Each track sprocket of a mower is overhung on an axle that turns in this housing, bolted to the outside of a 10 mm drive plate. Datum: the plate's outer face, outward positive, in mm.

1. The plate has a 90.5 mm hole; the gearmotor's face lies against its back.
2. Six M10 bolts on a 124 mm circle pass through housing and plate into the gearmotor.
3. Two taper roller bearings, 40 × 68 × 19, back to back, with their outer ends at −6 and 61.
4. A shaft seal, 50 × 72 × 8, outside them.
5. The axle's flange, 96 mm across, turns from 74 outwards.
6. The track pulls sideways on the sprocket with up to 8 kN, at 100.
7. Mud, water and wrapped grass. 400 a year.

Both bearing seats and the seal's bore must share one axis, and a lathe gives that from a single piece of C45. At 400 a year a casting would need a pattern and would still have to be bored.

The seats are 0.015 mm under the cups' 68 mm, so the cups can't creep. Between them a 62 mm bore leaves shoulders at 13 and 42 mm for the cups' backs. The seal's 72 mm bore follows, and the housing ends at 72, 2 mm short of the turning flange.

The body is 90 mm outside, 11 mm of wall round the bearings. It reaches 9 mm into the plate's hole, which locates it without touching the gearmotor. The flange, 148 mm across and 14 mm thick, spreads the pull's moment: 800 N·m on six bolts is at most 2 × 800 / (6 × 0.062) = 4.3 kN each, easy for M10.

The part in CadQuery (millimetres):

```python
"""Axle housing."""

import cadquery as cq

TIGHT = 0.015  # a bearing's seat is this much under its outer ring, ISO 286 M7
CLEAR = {3: 3.4, 4: 4.5, 5: 5.5, 6: 6.6, 8: 9, 10: 11, 12: 13.5, 16: 17}  # ISO 273 clearance holes
DRIVE_T = 10
TAPER_BEARING = (40, 68, 19)
AXLE_SEATS = (-6, 61)
SEAL = (50, 72, 8)
HOUSING_D, HOUSING_BORE, HOUSING_FLANGE_D, HOUSING_FLANGE_T, HOUSING_END, HOUSING_PCD = 90, 62, 148, 14, 72, 124


def turned(*profile):
    """Revolves the profile about z. Its points are (diameter, z); a third number chamfers that corner."""
    corners, points = [cq.Vector(p[0] / 2, p[1]) for p in profile], []
    for k, (p, corner) in enumerate(zip(profile, corners)):
        neighbours = (corners[k - 1], corners[(k + 1) % len(corners)])
        points += [corner + (n - corner).normalized() * p[2] for n in neighbours] if len(p) > 2 else [corner]
    return cq.Workplane("XZ").polyline([(p.x, p.y) for p in points]).close().revolve(360, (0, 0), (0, 1))


(inner, outer), seat, wide = AXLE_SEATS, TAPER_BEARING[1] - TIGHT, TAPER_BEARING[2]
housing = turned(
    (seat, -DRIVE_T + 1, 0.5), (HOUSING_D, -DRIVE_T + 1, 1), (HOUSING_D, 0),
    (HOUSING_FLANGE_D, 0, 1), (HOUSING_FLANGE_D, HOUSING_FLANGE_T, 1), (HOUSING_D, HOUSING_FLANGE_T),
    (HOUSING_D, HOUSING_END, 1), (SEAL[1], HOUSING_END, 0.5), (SEAL[1], outer + 2),
    (seat, outer + 2, 0.5), (seat, outer - wide), (HOUSING_BORE, outer - wide),
    (HOUSING_BORE, inner + wide), (seat, inner + wide),
)
holes = (
    cq.Workplane("XY")
    .polarArray(HOUSING_PCD / 2, 30, 360, 6)
    .circle(CLEAR[10] / 2)
    .extrude(HOUSING_FLANGE_T)
)

result = housing.cut(holes)
```
